- Carries the output shaft of a foot-mounted gear drive and bolts the drive to its bed. 2,000 a year.
- Datum: the rear joint face and the shaft's axis; forward is positive.
- Ring housing behind, on a 0.3 gasket: Ø204, with a spigot Ø161.97 x 4 entering the joint face; six M10 studs on Ø180, one at the top.
- Bearings: 100 x 18 from 15 to 33, and 90 x 23 from 56 to 79. The shaft needs 0.3 of end play and a stop both ways.
- Lip seal Ø90 x 13 from 80.5 to 93.5.
- A flange Ø112 turns between -3 and 12.5.
- Bed 120 below the axis; M12 bolts 95 to each side, at 73 and -42.
- Loads: 3.3 kN across at 124.5, 2.8 kN rearward, 283 N·m about the axis.
- Grease must be added between the bearings. Hosed down, dusty.

Feet, bearing seats and joint face have to be one stiff piece, and the shape is bulky and hollow, so it is sand cast in iron. The mould parts at the flange.

An upward shaft load pulls the front bolt pair with 3.3 x 166.5 / 115 = 4.8 kN. The rearward load, 120 above the bed, adds 2.8 x 120 / 115 = 2.9 kN to the pair, and torque adds 283 / 0.19 / 2 = 0.75 kN per bolt, so a front bolt sees about 4.6 kN. The feet are therefore 15 mm thick, and two legs tie the front ones to the nose. At the rear a cradle passes under the ring housing at 105 mm radius, with ribs down to the feet.

The register is 162 mm in diameter, which leaves the spigot 0.03 of play. It is turned in one chucking with both bearing seats, so they share an axis. A shoulder at 33.3, 0.3 ahead of the larger bearing, stops it against a pull. A circlip in a groove of 93.5, from 53 to 56.15, stops the smaller one against the push. The groove is 3.15 wide and the ring 3 thick, and a push seats the ring on the rear flank, so that flank is the one set from the bearing, 3 behind it: the shaft has its 0.3 of end play. With the front flank at 56 instead, the ring would seat 0.15 further back and the play would be 0.45, 0.15 too much. An M10x1 hole for a grease plug opens between the bearings.

CAD program (CadQuery, mm):

```python
"""Casing."""

import math
import cadquery as cq

CENTRE_HEIGHT = 120
SAND_DRAFT = 1
LEAD = 0.5  # lead-in chamfers
OUTER_SEAT_D = 89.99
INNER_SEAT_D = 100.02
CLEARANCE = {3: 3.4, 4: 4.5, 5: 5.5, 6: 6.6, 8: 9, 10: 11}
BORE_CIRCLIP = (93.5, 3, 8.6, 7.6, 3.5)  # DIN 472 90 x 3: groove, thickness, lug, back, hole
OUTER_BEARING = (40, 90, 23)  # 6308: bore, outside, width
INNER_BEARING = (65, 100, 18)  # 6013
PLUG_D = 10
PLUG_SPOT = 14
SPIGOT_D = 162
RECESS_L = 4.2
STUDS = 6
STUD_CIRCLE_R = 90
STUD_D = 10
FLANGE_D, FLANGE_T = 202, 15
NOSE_L, NOSE_D, NOSE_STEP_Z, NECK_D, NECK_Z, CONE_D = 94, 110, 53, 117, 38, 154
FOOT_OUT, FOOT_IN, FOOT_T, FOOT_FRONT, FOOT_REAR = 115, 60, 15, 93, -62
FOOT_HOLE_D, FOOT_HOLE_X, FOOT_HOLE_Z = 14, 95, (73, -42)  # 190 x 115
FOOT_TOP = FOOT_T - CENTRE_HEIGHT
LEG_TOP, LEG_FOOT_X, LEG_T, LEG_SETBACK = (49, -14), 73, 11, 13
SILL_RELIEF, SILL_Z = 2, 45
BLOCK_T, BLOCK_TOP, CRADLE_R = 13, -55, 105
REAR_RIB = (61, 75, -47, -72)  # inner and outer x, z at the foot, height at the block
CASING_FILLET, CASING_EDGE, CASING_PARTING = 5, 1.5, 12
NUT_SPOT_D, NUT_SPOT_DEPTH = 21, 0.5
CASING_PLUG_Z, CASING_PLUG_X = 43, 56.5
OUTER_BEARING_Z, INNER_BEARING_Z = 56, 15
FLANGE_ROOM_D = 120
OUTPUT_END_PLAY = 0.3  # between the circlip, which takes a push, and the shoulder, which takes a pull
CASING_SHOULDER_Z = INNER_BEARING_Z + INNER_BEARING[2] + OUTPUT_END_PLAY
CASING_BORE = [(SPIGOT_D / 2 + LEAD, 0), (SPIGOT_D / 2, LEAD), (SPIGOT_D / 2, RECESS_L), (FLANGE_ROOM_D / 2, RECESS_L), (FLANGE_ROOM_D / 2, INNER_BEARING_Z - 0.5),
               (INNER_BEARING[1] / 2 + 1, INNER_BEARING_Z - 0.5), (INNER_SEAT_D / 2, INNER_BEARING_Z + 0.5), (INNER_SEAT_D / 2, CASING_SHOULDER_Z),
               (OUTER_BEARING[1] / 2 + LEAD, CASING_SHOULDER_Z), (OUTER_SEAT_D / 2, CASING_SHOULDER_Z + LEAD)]
BORE_GROOVE_W = 3.15


def mirrored(points):
    return [(-p[0], *p[1:]) for p in reversed(points)]


def outline(points, plane="XY", offset=0):
    """A closed outline on a plane, with its corners rounded."""
    if sum(a[0] * b[1] - a[1] * b[0] for a, b in zip(points, points[1:] + points[:1])) < 0:
        points = points[::-1]
    corners = []
    for before, p, after in zip(points[-1:] + points[:-1], points, points[1:] + points[:1]):
        corner = cq.Vector(*p[:2])
        if len(p) == 2:
            corners.append([corner])
            continue
        radius = p[2]
        u = (cq.Vector(*before[:2]) - corner).normalized()
        v = (cq.Vector(*after[:2]) - corner).normalized()
        half = u.getAngle(v) / 2
        reach = radius / math.tan(half)
        middle = (u + v).normalized() * (radius / math.sin(half) - radius)
        corners.append([corner + u * reach, corner + middle, corner + v * reach])
    last = corners[-1][-1]
    wire = cq.Workplane(plane).workplane(offset=offset).moveTo(last.x, last.y)
    for start, *arc in corners:
        wire = wire.lineTo(start.x, start.y)
        if arc:
            wire = wire.threePointArc(*arc)
    return wire.close()


def turned(points):
    """A solid of revolution about Z from its (radius, z) section."""
    return outline(points, "XZ").revolve(360, (0, 0), (0, 1))


def lean(length, angle):
    return length * math.tan(math.radians(angle))


def level_edges(part, z):
    return part.edges().filter(lambda e: all(abs(e.positionAt(t).z - z) < 1e-4 for t in (0, 0.5, 1)))


def leg_seams(part, outer):
    """The edges where the legs' outer or inner flanks run into the nose."""
    def is_seam(e):
        c = e.Center()
        steep = abs(e.startPoint().z - e.endPoint().z) > 1e-3
        outside = abs(c.x) > LEG_TOP[0] - LEG_T / 2 + 0.27 * (LEG_TOP[1] - c.y)
        return steep and -80 < c.y < -5 and outside == outer

    return part.edges().filter(is_seam)


FOOT_HOLES = [(side * FOOT_HOLE_X, z) for side in (1, -1) for z in FOOT_HOLE_Z]


def casing_nose(end):
    return [(0, FLANGE_T), (CONE_D / 2, FLANGE_T), (NECK_D / 2 + 0.5, NECK_Z, 20), (NECK_D / 2, NOSE_STEP_Z, 4), (NOSE_D / 2 + lean(NOSE_L - NOSE_STEP_Z - 4, SAND_DRAFT), NOSE_STEP_Z + 4, 11),
            (NOSE_D / 2 - lean(end - NOSE_L, SAND_DRAFT), end, 4), (0, end)]


def casing_front():
    """Nose, legs and the front of the feet, blended into a web that is trimmed afterwards."""
    end, top = NOSE_L + 10, FOOT_TOP + 0.7
    legs = [LEG_TOP, (LEG_FOOT_X + 1, top, 8), (FOOT_OUT + 20, top), (FOOT_OUT + 20, -CENTRE_HEIGHT - 20)]
    arch = [(LEG_TOP[0] - LEG_T - 2, LEG_TOP[1]), (LEG_FOOT_X - LEG_T - 1, top, 8)]
    setback = [(-CENTRE_HEIGHT - 30, FOOT_FRONT), (FOOT_TOP - 0.8, FOOT_FRONT), (FOOT_TOP - 0.8, FOOT_FRONT - LEG_SETBACK, 6), (-25, NOSE_L - 5), (NOSE_D, NOSE_L - 5), (NOSE_D, end + 9),
               (-CENTRE_HEIGHT - 30, end + 9)]
    bay = [(FOOT_IN + 0.2, FOOT_FRONT + 1), (FOOT_IN - 2, SILL_Z + 28, 20), (30, SILL_Z, 40)]
    front = outline([*legs, *mirrored(legs), *mirrored(arch)[::-1], *arch[::-1]], "XY", FLANGE_T).extrude(end - FLANGE_T, taper=SAND_DRAFT)
    front = front.union(turned(casing_nose(end + 5)))
    front = leg_seams(front, outer=True).fillet(2 * CASING_FILLET)
    front = leg_seams(front, outer=False).fillet(CASING_FILLET)
    front = front.union(cq.Workplane("XY").circle(2 * FLANGE_D).extrude(FLANGE_T))
    front = level_edges(front, FLANGE_T).filter(lambda e: e.Length() < 2 * FLANGE_D).fillet(CASING_FILLET)
    front = front.cut(outline(setback, "YZ", -FLANGE_D).extrude(2 * FLANGE_D))  # the legs lean back from the nose
    front = front.union(turned(casing_nose(NOSE_L)))
    return front.cut(outline(bay + mirrored(bay), "XZ", -top - 8).extrude(FOOT_T + 50))  # the sill's hollow front


def casing_rear():
    """Behind the web: the cradle under the ring, its ribs and the rear of the feet."""
    inner, outer, toe, head = REAR_RIB
    side = [(BLOCK_TOP + 9, 1), (BLOCK_TOP + 9, 0), (BLOCK_TOP + 0.2, 0, 4), (BLOCK_TOP, -BLOCK_T, 3), (FOOT_TOP + 0.6, -BLOCK_T, CASING_FILLET), (FOOT_TOP - 0.3, FOOT_REAR, 2),
            (-CENTRE_HEIGHT - 20, FOOT_REAR), (-CENTRE_HEIGHT - 20, 1)]
    gap = [(FOOT_IN - 0.8, 2 - BLOCK_T, CASING_FILLET), (FOOT_IN + 0.1, FOOT_REAR - 1)]
    rear = outline(side, "YZ", -FOOT_OUT - 20).extrude(2 * (FOOT_OUT + 20))
    for way in (1, -1):
        rib = [outline([(way * (inner + k), FOOT_TOP - 6), (way * (outer - k), FOOT_TOP - 6), (way * (outer - k), y, 3), (way * (inner + k), y, 3)], "XY", z).val()
               for k, y, z in ((0, head, 1 - BLOCK_T), (1, FOOT_TOP - 1, toe))]
        rear = rear.union(cq.Workplane(obj=cq.Solid.makeLoft(rib, True)))
    rear = rear.cut(outline(gap + mirrored(gap), "XZ", -CENTRE_HEIGHT - 30).extrude(2 * (CENTRE_HEIGHT + 30)))
    return rear.cut(turned([(0, 0), (CRADLE_R, 0), (CRADLE_R + 3, FOOT_REAR), (0, FOOT_REAR)]))


def casing_face():
    """The casing seen along the axis: the flange runs out into the feet."""
    out, knee, sole, sill = FOOT_OUT + 1.3, FOOT_TOP - 5, -CENTRE_HEIGHT - 4, SILL_RELIEF - CENTRE_HEIGHT
    tangent = math.acos(FLANGE_D / 2 / math.hypot(out, knee)) + math.atan2(knee, out)
    rim = (FLANGE_D / 2 * math.cos(tangent), FLANGE_D / 2 * math.sin(tangent))
    web = [(out, knee), (out, sole), (FOOT_IN - 1.3, sole), (FOOT_IN - 1.3, sill)]
    return (
        cq.Workplane("XY", origin=(0, 0, CASING_PARTING))
        .moveTo(*rim)
        .threePointArc((0, FLANGE_D / 2), (-rim[0], rim[1]))
        .polyline([*mirrored(web)[::-1], *web[::-1]], includeCurrent=True)
        .close()
    )


def casing_casting():
    """The casing as it leaves the sand, without machining stock. It parts at the flange."""
    envelope = casing_face().extrude(NOSE_L, taper=SAND_DRAFT).mirror("XY", (0, 0, CASING_PARTING), union=True)
    casting = casing_front().union(casing_rear()).intersect(envelope)
    casting = level_edges(casting, 0).filter(lambda e: e.geomType() == "CIRCLE").sort(lambda e: e.radius())[-1].fillet(CASING_EDGE)  # the cradle's root
    for z in (FLANGE_T, 0):  # each round runs on from the flange's rim along the feet
        crown = cq.Vertex.makeVertex(0, FLANGE_D / 2, z)
        casting = level_edges(casting, z).sort(lambda e: e.distance(crown))[0].fillet(CASING_EDGE)
    return casting


casing = casing_casting()
casing = casing.cut(
    cq.Workplane("XY", origin=(0, -CENTRE_HEIGHT - 10, 0)).box(3 * FOOT_OUT, 10, 3 * FOOT_FRONT, centered=(True, False, True))
)  # the soles
casing = casing.cut(turned([(0, 0), *CASING_BORE, (OUTER_SEAT_D / 2, NOSE_L - 1), (OUTER_SEAT_D / 2 + 1, NOSE_L), (0, NOSE_L)]))
groove = OUTER_BEARING_Z - BORE_CIRCLIP[1]  # its rear flank, where a push seats the circlip
casing = casing.cut(cq.Workplane("XY", origin=(0, 0, groove)).circle(BORE_CIRCLIP[0] / 2).extrude(BORE_GROOVE_W))

casing = casing.cut(
    cq.Workplane("XY").polarArray(STUD_CIRCLE_R, 90, 360, STUDS).circle(CLEARANCE[STUD_D] / 2).extrude(FLANGE_T)
)
casing = casing.cut(
    cq.Workplane("XY", origin=(0, 0, FLANGE_T - NUT_SPOT_DEPTH))
    .polarArray(STUD_CIRCLE_R, 90, 360, STUDS)
    .circle(NUT_SPOT_D / 2)
    .extrude(NUT_SPOT_DEPTH + 10)
)
casing = casing.cut(
    cq.Workplane("XZ", origin=(0, FOOT_TOP + 3, 0)).pushPoints(FOOT_HOLES).circle(FOOT_HOLE_D / 2).extrude(FOOT_T + 3)
)

plug = cq.Workplane("YZ", origin=(CASING_PLUG_X, 0, CASING_PLUG_Z))
casing = casing.cut(plug.circle(PLUG_SPOT / 2).extrude(6))
plug = cq.Workplane("YZ", origin=(OUTER_BEARING[1] / 2 - 2, 0, CASING_PLUG_Z))
casing = casing.cut(plug.circle(PLUG_D / 2).extrude(CASING_PLUG_X - OUTER_BEARING[1] / 2 + 2))

result = casing
```
